Design the upper half of a robot mower's splash-proof housing; it carries the controls, the handle and a sprung outer shell. From the ground under the rear axle's middle, x aft and z up, it closes a tub at z = 137 with 4.2 mm screws at (132, ±55), (55, ±117.5), (-110, ±150), (-205, ±150), (-296, ±150), (-385, ±150) and (-455, ±45). Shell springs, 10 mm inside, stand at z = 156 at (-330, ±127) and (92, ±131). A hand may lean on a rear one with 200 N. A knob's 18 mm stem turns at (-232, 0), its underside at z = 227, with five settings over 160° held by an 8 mm ball on a 21 mm radius. A display board with screws at (34 ± 33, ±46) hangs at z = 238.6. The handle frame seats at z = 250, screwed from inside at (-128, ±64) and (-56, ±68). A 4 mm sponge cord seals the joint to the tub, its middle 1.5 mm outside the tub's wall. A nose trim is screwed from inside too, on pads at (-388, ±22), z = 193, and (-352, 0), z = 213.5. Two lids shut on 6 x 3 mm magnets at (-190, ±49), z = 243, and (82, ±62), z = 253.2; the rear lid's 3 mm hinge pins lie at x = -27, z = 272. The stop button's 5 mm pins lie at x = -40, z = 264, and its two sensor boards hang level with the display board from screws at (-100 ± 17, ±52). The display shows at (12, 0), four keys sit at (58, ±10) and (58, ±30), a 19 x 12.7 mm rocker switch at (30, -64), a vent at (-20, 30), and two 3 mm rain pins at (-64 ± 5, -93), z = 233. Ribs of the shell at (-130, ±161) and (92, ±151.5) must meet a stop after 2.5 mm sideways, also when a bump has shifted the shell 8 mm fore or aft. It works in sun and rain, and we build 10,000 yearly.

Sun and visible colour settle the material: ASA, injection moulded with a 3 mm wall. The top is stepped, with a level console at z = 250 for the display and handle. A pit at 219 gives the hand room under the handle.

The springs grip spigots of 10.2 mm, which open their end coils by 0.2 mm. The rear pair stands outside the line of the rim screws, so each has a hollow pedestal tied back by two braces 2 mm thick and a lower web. Under 200 N, 27.5 mm from the wall, the braces are about 40 mm high and see 5500 / 1070 = about 5 MPa.

The knob turns in a bore 0.4 mm wider than its stem. Five dimples, 40° apart with 25° flanks, hold its ball, and they are cored by the mould. Display bosses hang from the console's underside, and the handle's screws pass up from inside. The rim screws use 4.6 mm holes in a flange outside the seal.

The model, in CadQuery:

```python
"""Upper chassis."""

import math
import cadquery as cq

WALL = 3
DRAFT = 1
SIDES = (-1, 1)
FLOAT = 8  # how far a bump shifts the shell, fore or aft
SIDE_STOP = (-130, 158.5)
SPLIT = 137  # where tub and upper chassis meet
CHASSIS = [(122, 107.5), (-42, 107.5), (-74, 140), (-425, 140), (-445, 88)]  # half the outline
CHASSIS_R = 14
RIM_OUT = 6
RIM_SCREWS = [(132, 55), (55, 117.5), (-110, 150), (-205, 150), (-296, 150), (-385, 150), (-455, 45)]
TRAY_Z = 156
BODY = [(118, 103.5), (-44, 103.5), (-76, 136), (-294, 136), (-316, 100), (-415, 92), (-441, 70)]
DECK_STEPS = [(-460, 174), (-366, 196), (-364, 208), (-303, 217), (-301, 223), (-238, 229), (-236, 234), (-182, 241), (-176, 219), (-143, 219), (-138, 250), (-94, 250), (-91, 238), (40, 238), (104, 228), (124, 140)]
DECK_FLAT, DECK_FALL = 70, 0.4  # half width of the deck's middle, and its slope beyond
CONSOLE, CONSOLE_Z = (-128, 92, 80), 250
PIT, PIT_Z = (-160, -42, 44), 219  # room for the hand under the handle
RAIN_AT, RAIN_PITCH, RAIN_Z = (-64, -93), 10, 233
PILOT = 3.3
CLEAR = 4.6
SMALL_BOSS = 6
SMALL_PILOT = 2.3
POSTS = [(-330, 127), (92, 131)]
PEDESTAL = (17, 110.5, 149)  # under each rear post: half length, from y, to y
POST_SPIGOT = (10.2, 8)
MAGNET, GLUE_GAP = (6, 3), 0.1
REAR_HINGE = (-27, 272)
REAR_PIN = 3
TRIM_SCREWS = [(-388, -22, 193), (-388, 22, 193), (-352, 0, 213.5)]  # x, y, z of the pad
SPINE_SCREWS = [(-128, 64), (-56, 68)]
CATCHES = {"front": (-190, 49, 243), "rear": (82, 62, 253.2)}  # each lid rests on two magnetic catches
CATCH_D = 9.6
STOP_PIVOT = (-40, 264)
STOP_PIN = (5, 5)
STOP_FORK = 63
STOP_MAGNET = (-100, 52)
LCD_AT, LCD = (12, 0), (28, 68, 6.8)
KEYS, KEY_HOLE = [(58, y) for y in (-30, -10, 10, 30)], 16
SWITCH_AT = (30, -64)
SWITCH_HOLE = (19.1, 12.8)
VENT_AT, VENT = (-20, 30), (8, 16)  # evens the pressure, and lets the beeper be heard
DISPLAY_AT = (34, 0, 238.6)
DISPLAY_HOLES = [(-33, 46), (33, 46)]
CUTTER_X = -232
RING_TOP = 212
RING_TURN = 160
KNOB_R = 34
KNOB_SEAT = 226
KNOB_STEM = 18
DETENT_R = 21
HEIGHT_STEPS = 5
DIMPLE, DIMPLE_DEEP, DIMPLE_FLANK = 6.5, 1.3, 25  # the ball is greased
BOARD_T = 1.6
HALL_SCREWS = [(-17, 0), (17, 0)]  # from the sensor


def both(*spots):
    """Each (x, y) on the left and on the right."""
    return [(x, side * y) for x, y in spots for side in SIDES]


def polar(radius, angle):
    return radius * math.cos(math.radians(angle)), radius * math.sin(math.radians(angle))


def outline(points, radius=0, inset=0):
    """A polygon with rounded corners, moved in by inset."""
    wire = cq.Wire.makePolygon([cq.Vector(x, y, 0) for x, y in points], close=True)
    if radius:
        wire = wire.fillet2D(radius, wire.Vertices())
    if inset:
        wire = wire.offset2D(-inset, "intersection")[0]
    return wire


def symmetric(half):
    return [*half, *((x, -y) for x, y in reversed(half))]


def oblong(x0, x1, y0, y1, radius=0, inset=0):
    (x0, x1), (y0, y1) = sorted((x0, x1)), sorted((y0, y1))
    x0, x1, y0, y1 = x0 + inset, x1 - inset, y0 + inset, y1 - inset
    return outline([(x0, y0), (x1, y0), (x1, y1), (x0, y1)], radius and max(radius - inset, 0.5))


def centred(x, y, length, width, radius=0):
    return oblong(x - length / 2, x + length / 2, y - width / 2, y + width / 2, radius)


def drafted(wire, z0, z1, draft=DRAFT):
    """The outline at z0, extruded to z1; it narrows on the way."""
    face = cq.Face.makeFromWires(wire.moved(cq.Location((0, 0, z0))))
    return cq.Solid.extrudeLinear(face, cq.Vector(0, 0, z1 - z0), draft)


def pad(wires, z0, z1, draft=DRAFT):
    wires = wires if isinstance(wires, list) else [wires]
    return cq.Workplane("XY").newObject([drafted(wire, z0, z1, draft) for wire in wires])


def cone(x, y, z0, z1, d, draft=0.5):
    """Diameter d at z0, narrowing toward z1."""
    high = abs(z1 - z0)
    base, way = cq.Vector(x, y, z0), cq.Vector(0, 0, 1 if z1 > z0 else -1)
    if draft:
        return cq.Solid.makeCone(d / 2, d / 2 - high * math.tan(math.radians(draft)), high, base, way)
    return cq.Solid.makeCylinder(d / 2, high, base, way)


def pegs(spots, z0, z1, d, draft=0.5):
    return cq.Workplane("XY").newObject([cone(x, y, z0, z1, d, draft) for x, y in spots])


def holes(spots, z0, z1, d, draft=0):
    return pegs(spots, z0, z1, d, draft)


def pilots(spots, mouth, floor, d=PILOT):
    """Cored holes for thread-forming screws."""
    return holes(spots, mouth, floor, d + 0.1, 0.55)


def fin(profile, y, thick, edge_z, draft=0.55):
    """A rib along x with the (x, z) profile; it thickens away from its edge."""
    half = lambda z: thick / 2 + abs(z - edge_z) * math.tan(math.radians(draft))
    sides = [cq.Wire.makePolygon([cq.Vector(x, y + way * half(z), z) for x, z in profile], close=True) for way in SIDES]
    return cq.Solid.makeLoft(sides, True)


def catches(end):
    return both(CATCHES[end][:2])


def magnet_pockets(spots, mouth, way):
    """The magnet lies a tenth under the mouth."""
    return holes(spots, mouth, mouth + way * (MAGNET[1] + 0.1), MAGNET[0] + GLUE_GAP)


def chassis_outline(inset=0):
    return outline(symmetric(CHASSIS), CHASSIS_R, inset)


def board_holes(at, spots):
    return [(at[0] + x, at[1] + y) for x, y in spots]


def deck(inset=0):
    """The stepped deck, level across its middle and falling to both sides."""
    steps = outline([(DECK_STEPS[0][0], 60), (DECK_STEPS[-1][0], 60), *reversed(DECK_STEPS)], 0, inset)
    section = lambda y: steps.moved(cq.Location((0, y, -DECK_FALL * max(abs(y) - DECK_FLAT, 0)), (1, 0, 0), 90))
    return cq.Workplane(obj=cq.Solid.makeLoft([section(y) for y in (-145, -DECK_FLAT, DECK_FLAT, 145)], True))


def upper_form(inset=0):
    """The upper chassis as a solid; with an inset, the room inside it."""
    return (
        pad(outline(symmetric(BODY), 10, inset), SPLIT + 8, 260, 1.5)
        .intersect(deck(inset))
        .union(pad(chassis_outline(inset), SPLIT, TRAY_Z - inset, 2))
        .union(pad(oblong(CONSOLE[0], CONSOLE[1], -CONSOLE[2], CONSOLE[2], 6, inset), 215, CONSOLE_Z - inset, 2))
        .cut(pad(oblong(PIT[0], PIT[1], -PIT[2], PIT[2], 8, -inset), 255, PIT_Z - inset, 3))
        .cut(holes([(CUTTER_X, 0)], 250, KNOB_SEAT - inset, 2 * (KNOB_R + 8 + inset), 2))
    )


def height_angles():
    return [90 + RING_TURN * k / (HEIGHT_STEPS - 1) for k in range(HEIGHT_STEPS)]


def rain_spots():
    return [(RAIN_AT[0] + side * RAIN_PITCH / 2, RAIN_AT[1]) for side in SIDES]


def console_screws():
    return [*board_holes(DISPLAY_AT, both(*DISPLAY_HOLES)), *(spot for at in both(STOP_MAGNET) for spot in board_holes(at, HALL_SCREWS))]


under, lugs = CONSOLE_Z - WALL, both(*RIM_SCREWS)
(px, _), (half, near, far), knob = POSTS[1], PEDESTAL, [(CUTTER_X, 0)]
pedestals = lambda inset: [oblong(px - half, px + half, side * near, side * far, 5, inset) for side in SIDES]
brace = lambda top, reach: [(BODY[0][1] - 2.5, SPLIT + 1), (reach + 0.5, SPLIT + 1), (reach, TRAY_Z - 1), (BODY[0][1] - 2.5, top)]

upper = (
    upper_form()
    .union(pad(chassis_outline(-RIM_OUT), SPLIT, SPLIT + WALL))
    .union(pad([centred(x, y, 12, 12, 3) for x, y in lugs], SPLIT, SPLIT + WALL))
    .union(pad(pedestals(0), SPLIT, TRAY_Z, 2))
)
# Two braces and a web tie each pedestal to the wall; a tab before each wheel is the shell's side stop
for x, top, reach in ((px - half + 2.6, 196, far - 5), (px + half - 2.6, 196, far - 5), (px, TRAY_Z - 0.5, near + 2)):
    for side in SIDES:
        rib = cq.Workplane(obj=fin(brace(top, reach), -side * x, 2, top))
        upper = upper.union(rib.rotate((0, 0, 0), (0, 0, 1), side * 90))
upper = (
    upper
    .union(pad([oblong(SIDE_STOP[0] - FLOAT - 5, RIM_SCREWS[2][0], side * (CHASSIS[2][1] + 2), side * SIDE_STOP[1], 2) for side in SIDES], SPLIT, SPLIT + WALL))
    .union(pad(centred(*RAIN_AT, 21.4, 9.6, 4.6), RAIN_Z - 8, RAIN_Z, 3))  # oval boss of the rain electrodes
    .cut(upper_form(WALL))
    .cut(pad(pedestals(WALL), SPLIT, TRAY_Z - WALL, 2))
    .cut(holes(lugs, SPLIT, SPLIT + WALL, CLEAR))
    # Spigots for the posts' springs
    .union(pegs(both(*POSTS), TRAY_Z, TRAY_Z + POST_SPIGOT[1], POST_SPIGOT[0], 0))
    .cut(holes(both(*POSTS), TRAY_Z - WALL, TRAY_Z + POST_SPIGOT[1] - 2.5, POST_SPIGOT[0] - 5, 1))
)
# Pads for the trim and the lids' catches; posts under the pins of the rear lid and of the button's arms
for x, y, z in TRIM_SCREWS:
    middle = z - 3.4 - 1.9 * (z > 200)
    upper = (
        upper
        .union(pegs([(x, y)], middle, z, 9.6))
        .union(pegs([(x, y)], middle, z - 8, 9.6))
        .cut(holes([(x, y)], z - 8, z, CLEAR))
    )
for end, (_, _, z) in CATCHES.items():
    upper = upper.union(pegs(catches(end), z - 4.5, z, CATCH_D + 0.3, 2)).cut(magnet_pockets(catches(end), z, -1))
upper = (
    upper
    .union(pad([centred(REAR_HINGE[0], side * 55.5, 7, 3.4) for side in SIDES], CONSOLE_Z, REAR_HINGE[1] - REAR_PIN / 2 - 0.1))
    .union(pad([centred(STOP_PIVOT[0], side * STOP_FORK, 8, 3) for side in SIDES], CONSOLE_Z, STOP_PIVOT[1] - STOP_PIN[0] / 2 - 0.1))
    .cut(holes(both(*SPINE_SCREWS), under, CONSOLE_Z, CLEAR))
    # Bearing of the height knob, five dimples for its detent, and their ticks
    .union(pegs(knob, KNOB_SEAT - WALL, RING_TOP + 1, KNOB_STEM + 7.4, 1))
    .cut(holes(knob, KNOB_SEAT, RING_TOP, KNOB_STEM + 0.4, 0.6))
    .cut(holes(knob, KNOB_SEAT, KNOB_SEAT - 4, KNOB_STEM + 3.3))
)
for angle in height_angles():
    (x, y), turn = polar(DETENT_R, angle), cq.Location((CUTTER_X, 0, 0), (0, 0, 1), angle)
    upper = (
        upper
        .cut(holes([(CUTTER_X + x, y)], KNOB_SEAT, KNOB_SEAT - DIMPLE_DEEP, DIMPLE, 90 - DIMPLE_FLANK))
        .cut(pad(centred(KNOB_R + 4, 0, 4, 1.4).moved(turn), KNOB_SEAT, KNOB_SEAT - 0.6, 5))
    )
# Console
upper = (
    upper
    .cut(pad([centred(*LCD_AT, LCD[0] - 4, LCD[1] - 4, 2), centred(*SWITCH_AT, *SWITCH_HOLE)], CONSOLE_Z, under, 0))
    .cut(pad(centred(*SWITCH_AT, SWITCH_HOLE[0] + 5, SWITCH_HOLE[1] + 4, 1), under, under + 1, 5))  # thin enough for the switch's clips
    .cut(holes(KEYS, under, CONSOLE_Z, KEY_HOLE))
    .cut(holes([VENT_AT], under, CONSOLE_Z, VENT[0]))
    .union(pegs(console_screws(), under, DISPLAY_AT[2] + BOARD_T, SMALL_BOSS))
    .cut(pilots(console_screws(), DISPLAY_AT[2] + BOARD_T, under + 1.7, SMALL_PILOT))
    .cut(pad(centred(*RAIN_AT, 15.6, 4.4, 2), RAIN_Z - 12, RAIN_Z - WALL))
    .cut(holes(rain_spots(), RAIN_Z - WALL, RAIN_Z, 3))
)

result = upper
```
